A welded steel tower carries one main bearing of a rotating machine and needs a base that holds it to a concrete pit floor. Taking the tower's middle as datum, two walls 1,050 mm long stand with their outer faces at y = ±188, joined by cross webs at x = 408 to 484 on both sides. Three buttresses, 38 mm thick, run from y = 188 to 838 at x = -465, 0 and 465. The bearing load, up to 980 kN downward, can act 1,475 mm to one side of the middle. All these members are welded to the base. Sixteen are needed a year.

The load falls outside any reasonable footprint, so the base must hold down as well as spread. I make it 1,350 mm wide. The load then overhangs the edge by 800. The tower can't tip about that edge, though: the thrust there, about 1,800 kN and 191 mm beyond the webs, would put over 1,000 MPa into the plate, which bends first. So I take the webs' outer face, x = 484, as the tipping line, and 980 kN x 0.991 m = 971 kN m tries to lift the far side.

Twenty-two holes of 48 mm take M42 anchors. Shared in proportion to distance from the tipping line, the farthest anchor pulls about 111 kN, or 99 MPa.

The anchors stand within about 100 mm of a wall or buttress, to keep plate bending low. In 38.1 mm S355, 111 kN x 100 mm over a 220 mm strip gives about 210 MPa, against a yield strength of 345.

The plate runs from 150 mm before the front wall to 20 beyond the buttresses, which leaves room for their welds. It is a flat plasma-cut profile, holes included, and needs no machining.

The model, in build123d:

```python
"""Tower foot."""

from functools import cache
from build123d import *

HEAVY = 38.1


def grid(w, h, x=0.0, y=0.0):
    return [(x + i * w / 2, y + j * h / 2) for i in (-1, 1) for j in (-1, 1)]


TOWER_W = 1050
TOWER_GAP = 300
TOWER_D = TOWER_GAP + 2 * HEAVY
BUTTRESS = (650, 1100)
LOW, CUT, O = (Align.CENTER, Align.CENTER, Align.MIN), Mode.SUBTRACT, [(0, 0)]


def boss(d, z0, z1, at=O, mode=Mode.ADD, on=Plane.XY):
    with Locations(*[on.location * Pos(x, y, min(z0, z1)) for x, y in at]):
        Cylinder(d / 2, abs(z1 - z0), align=LOW, mode=mode)


def bore(d, z0, z1, at=O, on=Plane.XY):
    boss(d, z0, z1, at, CUT, on)


def rounded(w, h, r, x=0, y=0):
    with BuildSketch() as s:
        with Locations((x, y)):
            RectangleRounded(w, h, r) if r else Rectangle(w, h)
    return s.sketch


@cache
def make_tower_foot():
    front, rear = TOWER_D / 2 + 150, TOWER_D / 2 + BUTTRESS[0] + 20
    with BuildPart() as p:
        extrude(rounded(TOWER_W + 300, front + rear, 40, 0, (rear - front) / 2), HEAVY)
        bore(48, 0, HEAVY, [(x, y) for x in (-580, -360, -110, 110, 360, 580) for y in (-250, 250, rear - 120)] + grid(TOWER_W + 130, 180))  # M42 anchors, close to the walls and buttresses
    return p.part


result = make_tower_foot()
```
